- Carries vented air from a fitting under a deck to a tube above it.
- Datum: the deck's underside. The deck is 7 mm thick in all, with a 21 mm hole on the union's axis.
- Below: a compression fitting for 12 mm pipe opens upward at -22 mm and grips 17 mm deep.
- Right under the deck: a 2 mm rubber collar with an 18.3 mm hole must close snugly round the union.
- Above: a push-in fitting with a G1/8 stud, 5 mm long, for one or two 6 mm tubes.
- The union must not touch the deck, which would load the pipework.
- Air at up to 6 bar.
- Goes in from above, after the fitting below is in place.
- 60 a year.

Each height along the axis has its own neighbour, so the union is a stepped round piece, 58 mm long, in free-cutting brass that suits the compression fitting.

The lowest 18 mm are a 12 mm spigot: 17 mm in the fitting and 1 mm clear of its mouth. The body above is 19 mm across. That stretches the 18.3 mm collar and leaves 1 mm all round in the deck's hole.

The top 10 mm keep the hexagon of the bar, 20 mm across flats, to hold against when the tube's fitting is tightened. It starts 2 mm above the deck, so it doesn't touch.

A 6 mm bore runs through, wider than the inside of the 6 mm tube. The piece is turned from hexagon bar and parted off, and the G1/8 port is tapped in the second chucking.

CAD program (CadQuery, mm):

```python
"""Pipe union. It leads the pipe on through the deck, which it doesn't touch; the end of its spigot lies on z = 0."""

import math
import cadquery as cq

G18 = 9.73
G18_CORE = 8.8
LEAD_IN = 0.5
COLUMN_L = 1100
COLUMN_Z = 20
DECK_Z, LINING_T, DECK_T = COLUMN_Z + COLUMN_L, 1, 6  # a polished sheet under the plate that carries the load
FLOOR_T = LINING_T + DECK_T
DECK_TOP = DECK_Z + FLOOR_T
PIPE_D = 12
BLOCK_H = 20
UPPER_BLOCK_Z = 1064
GLAND_H, GLAND_GRIP = 24, 17
UNION_D, UNION_AF, UNION_BORE, UNION_HEAD, UNION_SPIGOT = 19, 20, 6, 10, GLAND_GRIP + 1
UNION_Z = UPPER_BLOCK_Z + BLOCK_H / 2 + GLAND_H - GLAND_GRIP
UNION_L = DECK_TOP + 2 + UNION_HEAD - UNION_Z


def port(z, depth=9, tap_depth=7, point=118):
    """A G1/8 air port."""
    tip = depth + G18_CORE / 2 / math.tan(math.radians(point / 2))
    corners = [(0, 0), (G18 / 2, 0), (G18 / 2, -tap_depth), (G18_CORE / 2, -tap_depth), (G18_CORE / 2, -depth), (0, -tip)]
    return turned(corners).translate((0, 0, z))


def turned(corners):
    """A half section of (radius, z) corners, revolved about Z."""
    return cq.Workplane("XZ").polyline(corners).close().revolve(360, (0, 0, 0), (0, 1, 0))


def hexagon(across, z=0):
    return cq.Workplane("XY", origin=(0, 0, z)).polygon(6, across / math.cos(math.radians(30)))


body = [(PIPE_D / 2 - LEAD_IN, 0), (PIPE_D / 2, LEAD_IN), (PIPE_D / 2, UNION_SPIGOT), (UNION_D / 2 - LEAD_IN, UNION_SPIGOT), (UNION_D / 2, UNION_SPIGOT + LEAD_IN), (UNION_D / 2, UNION_L)]

result = (
    turned([(0, 0), *body, (0, UNION_L)])
    .union(hexagon(UNION_AF, UNION_L - UNION_HEAD).extrude(UNION_HEAD))
    .cut(cq.Workplane("XY").circle(UNION_BORE / 2).extrude(UNION_L))
    .cut(port(UNION_L))
)
```
